A router's bed has two box girders, one left and one right. This part closes the top of a girder and carries a guide rail for the moving table. 80 are needed a year.

Measured from the middle of the girder's top, x outward, y to the rear:
- Two webs, 15 mm thick, stand under it at x = ±117.5. End plates close the girder at y = ±1053.
- A rail seat 50 mm wide and 2080 mm long is welded on at x = 80. Each of its two guide blocks presses down with up to 10 kN.
- A buffer bracket with a 22 mm base stands near each end. Its M12 screws are at x = -60 and -30, y = 757 and -887. A slow overrun pushes it with 4 kN, 33 mm above the surface.
- On the right girder only, an oil distributor needs M5 screws at x = -90, y = -752 and -598.
- Oil and abrasive dust settle on it.

This is a flange that also has to hold threads, so it is one flat plate of S235, 250 x 2106 x 20 mm, laser-cut, then drilled and tapped in a jig. It is painted after welding.

The rail seat's middle is 30 mm inside the web's face. Taken as a cantilever over 200 mm of length, 10 kN gives 10,000 x 30 / (200 x 20² / 6) = 23 MPa, which is low for this steel.

The thickness also gives the M12 bracket screws 18 mm of thread, so no nuts are needed inside a closed girder. These four threads go right through. That lets the same plate serve the left girder: turned over about its length, its holes fall on the correct side, and the oil distributor's two stay unused. Right through, those two would let oil and dust into the closed girder there, so they are blind: 10 mm of thread in a hole 12.4 mm deep, which leaves over 6 mm of steel under the drill's point. On the left girder they open downward, and the top stays closed over them. The rail's own accuracy isn't asked of this plate, since the seat on top is machined after welding.

The part in FreeCAD (millimetres):

```python
"""Girder top, as it lies on the right girder. The origin is in the middle of the plate's thickness, 10 mm under the girder's top surface."""

import FreeCAD as App
import Part
from FreeCAD import Vector

DOWN = Vector(0, 0, -1)
SIDES = (-1, 1)


def span(size, middle=0):
    return middle - size / 2, middle + size / 2


def grid(xs, ys, zs):
    """All points with these coordinates; each is one number or several."""
    xs, ys, zs = (v if isinstance(v, (list, tuple)) else [v] for v in (xs, ys, zs))
    return [(x, y, z) for x in xs for y in ys for z in zs]


BED_L = 2130
BED_Y = 65
GIRDER_X = 525
GIRDER_W = 250
GIRDER_FLANGE = 20
GIRDER_END = 12
GIRDER_L = BED_L - 2 * GIRDER_END
STOP_X = 480
STOP_Y = 790
STOP_BASE = 22
STOP_BOLTS = grid(span(30), -32, STOP_BASE)
MANIFOLD_HOLES = 154
MANIFOLD_AT = (435, -610)
MANIFOLD_THREAD = 10
PITCH = {5: 0.8}
TAP_DRILL = {5: 4.2}


def drill(shape, points, way, d, depth):
    return shape.cut([Part.makeCylinder(d / 2, depth, Vector(*p), way) for p in points])


def blind_tap(shape, points, way, m, depth):
    shape = drill(shape, points, way, m, depth)
    return drill(shape, points, way, TAP_DRILL[m], depth + 3 * PITCH[m])


top = GIRDER_FLANGE / 2
plate = Part.makeBox(GIRDER_W, GIRDER_L, GIRDER_FLANGE, Vector(-GIRDER_W / 2, -GIRDER_L / 2, -top))
plate = drill(plate, [(STOP_X - GIRDER_X + x, s * (STOP_Y - y) - BED_Y, top) for s in SIDES for x, y, _ in STOP_BOLTS], DOWN, 12, GIRDER_FLANGE)
# blind, so that the left girder, where the plate lies turned over, stays closed
plate = blind_tap(plate, grid(MANIFOLD_AT[0] - GIRDER_X, span(MANIFOLD_HOLES, MANIFOLD_AT[1] - BED_Y), top), DOWN, 5, MANIFOLD_THREAD)

result = plate
Part.show(result)
```
